- Long side of a miniature table-football cabinet. It carries six rods, bounces the ball and should look like brushed metal.
- Datum: outer face y = 0, foot z = 0, mid-length x = 0.
- Base: 6 mm thick, underside at z = 0, glued in along the whole length. Its edge lies at y = 2.9.
- Play needs the inner face no further in than y = 6.5.
- End caps: trays of 0.8 mm sheet, 30.4 mm high inside. Their bends limit the wall to x = ±100.9. Each is held by a 2.2 x 5 mm tapping screw from outside, at x = ±97.6, z = 15.2.
- Rods: 2.2 mm steel, at x = ±14.5, ±43.5 and ±72.5, z = 26. They slide and spin by finger, even in a slightly skewed frame.
- Loads: 14 N across a rod hole when an extended handle is pressed.
- Dry rooms; 200,000 a year.

Fibreboard strip wrapped in brushed-metal foil gives the look at little cost and weight, and it holds a tapping screw. The strip is 5.4 mm thick, sawn to 201.8 mm and 30.1 mm high, so it enters the caps with 0.3 mm to spare.

A rebate 2.5 mm deep and 6 mm high runs along the foot. The base bottoms in it, which places the wall without measuring, and 2.9 mm of board stays outside to hide the joint.

The rod holes are the bearings. At 3 mm they leave 0.8 mm of play, so a skewed frame doesn't pinch the rods. Under 14 N the rod tilts and bears on the hole's outer edge; whether the fibreboard dents there is to be tested.

Screw pilots are 1.5 mm across and 4.6 mm deep. The screw enters 4.2 mm at most, so its tip stays free, and 0.8 mm of board keeps the inner face whole. All holes are drilled from the outer face in one jig.

The part in OpenSCAD (millimetres):

```openscad
// Side wall. Outer face on y = 0, foot on z = 0.

$fn = 96;

LENGTH = 205;
HEIGHT = 32;
CAP_T = 0.8;  // sheet, and inside radius of its bends
CAP_BEND = 2 * CAP_T;
SCREW_X = LENGTH / 2 - 4.9;
SCREW_Z = HEIGHT / 2;
PILOT_D = 1.5;  // for a 2.2 tapping screw in fibreboard
PILOT_DEPTH = 4.6;
WALL_T = 5.4;  // fibreboard strip, over its foil
WALL_EDGE = 0.4;
WALL_PLAY = 0.3;
WALL_L = LENGTH - 2 * CAP_BEND;
WALL_H = HEIGHT - 2 * CAP_T - WALL_PLAY;
REBATE = 2.5;  // along the foot of each wall; the base bottoms in it and so spaces the walls
BASE_T = 6;
RODS = [
    ["Black", 1, 5, 50],
    ["Silver", 3, 2, 44],
    ["Black", 3, 1, 38],
    ["Silver", 3, 3, 40],
    ["Black", 3, 3, 45],
    ["Silver", 1, 3.5, 38]
];
ROD_HOLE = 3;
ROD_Z = 26.8;
ROD_PITCH = 29;
EPS = 0.01;

function row(count, pitch) = [for (k = [0 : count - 1]) (k - (count - 1) / 2) * pitch];

module rebate() {
    translate([WALL_T - REBATE, -EPS])
        square([REBATE + EPS, BASE_T + EPS]);
}

// Cross-section, y to the right and z up
module profile() {
    difference() {
        offset(r = WALL_EDGE)
            offset(delta = -WALL_EDGE)
                square([WALL_T, WALL_H]);
        rebate();
    }
}

// Hole from the outer face inwards
module hole(x, z, d, depth) {
    translate([x, -EPS, z])
        rotate([-90, 0, 0])
            cylinder(d = d, h = depth + EPS);
}

module wall() {
    difference() {
        rotate([90, 0, 90])
            linear_extrude(height = WALL_L, center = true)
                profile();

        for (x = row(len(RODS), ROD_PITCH))
            hole(x, ROD_Z - CAP_T, ROD_HOLE, WALL_T + EPS);

        for (x = [-SCREW_X, SCREW_X])
            hole(x, SCREW_Z - CAP_T, PILOT_D, PILOT_DEPTH);
    }
}

wall();
```
